- Half of a hinge for a cabinet door. Two hinges carry the door, and one design must serve on both door and cabinet: 12,000 a year.
- Datum: the pin's axis, at the middle of the hinge's length. The pin is 3 mm in diameter.
- Door and cabinet each offer a flat side face, 5.5 mm inward of the axis. The two flats are level with each other when the door is shut, and each starts 1 mm from the axis, measured along the side.
- Screws: two M3 button heads per leaf, 5.7 mm across and 1.7 mm high, 17 mm from the axis and 11 mm either side of the middle.
- The door swings to 180°, where the hinge itself must stop it.
- Shut, the door seal pulls each hinge with 45 N. The door weighs about 1 kg.
- Forced against the stop by 27 N at 298 mm, each hinge takes 27 x 0.298 / 2 = 4 N m.
- Room outward of the flats: 11 mm, since at 180° the door's flat faces the cabinet's at 2 x 5.5 mm.
- Wiped with water and mild detergent.

Zinc die casting suits 12,000 a year: it forms knuckles, screw recesses and coring in one shot. The leaf is then plated for wet wiping.

The plate is 5.5 mm thick, so its outer face lies in the plane of the pin's axis. Two such leaves meet face to face at exactly 180°, and that is the stop. The screw heads must not touch first, so they sit in recesses 2.5 mm deep, over a 3 mm floor.

Two knuckles, each 9.8 mm long, alternate with spaces along the 40 mm length. A second leaf turned end for end fills the spaces with 0.2 mm between knuckles, so one die makes both halves.

At the stop the 4 N m bends the plate most at the screws, where 15.5 mm of its width is full thickness: at most 4000 x 6 / (15.5 x 5.5²) = 51 MPa. The knuckles are reamed to 3.1 mm so that the pin turns freely. A pocket between the screws thins the plate to 2 mm there, which avoids a thick lump of metal.

CAD program (CadQuery, mm):

```python
"""Hinge leaf. Pin along x, in the plane of the leaf's face; the same leaf serves door and cabinet."""

import cadquery as cq

SCREW_HOLE = 3.4
HINGE_L, LEAF_W, LEAF_T, LEAF_EDGE = 40, 27, 5.5, 1.5
KNUCKLE_D, KNUCKLE_GAP, HINGE_BORE, LEAF_WALL, CAST_DRAFT = 9, 0.2, 3.1, 2, 2
LEAF_START = KNUCKLE_D / 2 + 0.5
LEAF_SCREW, LEAF_PITCH, LEAF_FLOOR, LEAF_CBORE = 17, 22, 3, 6.5


def level(z, y=0):
    return cq.Workplane("XY", origin=(0, y, z))


bored = True

knuckle, r = HINGE_L / 4, KNUCKLE_D / 2
screws = [(s * LEAF_PITCH / 2, LEAF_SCREW) for s in (-1, 1)]

plate = cq.Sketch().rect(HINGE_L, LEAF_W - LEAF_START).vertices().fillet(3)
middle = (LEAF_START + LEAF_W) / 2
leaf = (
    level(-LEAF_EDGE, middle)
    .placeSketch(plate)
    .extrude(LEAF_EDGE, taper=CAST_DRAFT)
    .edges(">Z")
    .fillet(LEAF_EDGE - 0.3)
)
leaf = leaf.union(
    level(-LEAF_EDGE, middle).placeSketch(plate).extrude(LEAF_EDGE - LEAF_T, taper=CAST_DRAFT)
)

knuckles = (
    cq.Workplane("YZ")
    .circle(r)
    .extrude(HINGE_L / 2, both=True)
    .union(level(-r).box(HINGE_L, LEAF_START + 4, r, centered=(True, False, False)))
    .intersect(
        level(0)
        .pushPoints([(-1.5 * knuckle, 0), (knuckle / 2, 0)])
        .rect(knuckle - KNUCKLE_GAP, LEAF_W)
        .extrude(LEAF_T, both=True, taper=CAST_DRAFT)
    )
)
leaf = leaf.union(knuckles)

# Cored from below, between the screws
core = (
    cq.Sketch()
    .rect(LEAF_PITCH - LEAF_CBORE - 2 * LEAF_WALL, 2 * (LEAF_W - LEAF_SCREW - LEAF_WALL))
    .vertices()
    .fillet(1.5)
)
leaf = leaf.cut(
    level(-LEAF_T, LEAF_SCREW)
    .placeSketch(core)
    .extrude(LEAF_T - LEAF_WALL, taper=CAST_DRAFT)
    .edges(">Z")
    .fillet(0.8)
)

leaf = (
    leaf.copyWorkplane(level(0))
    .pushPoints(screws)
    .circle(LEAF_CBORE / 2)
    .cutBlind(LEAF_FLOOR - LEAF_T, taper=CAST_DRAFT)
    .pushPoints(screws)
    .hole(SCREW_HOLE)
)
if bored:
    leaf = leaf.cut(cq.Workplane("YZ").circle(HINGE_BORE / 2).extrude(HINGE_L / 2, both=True))

result = leaf
```
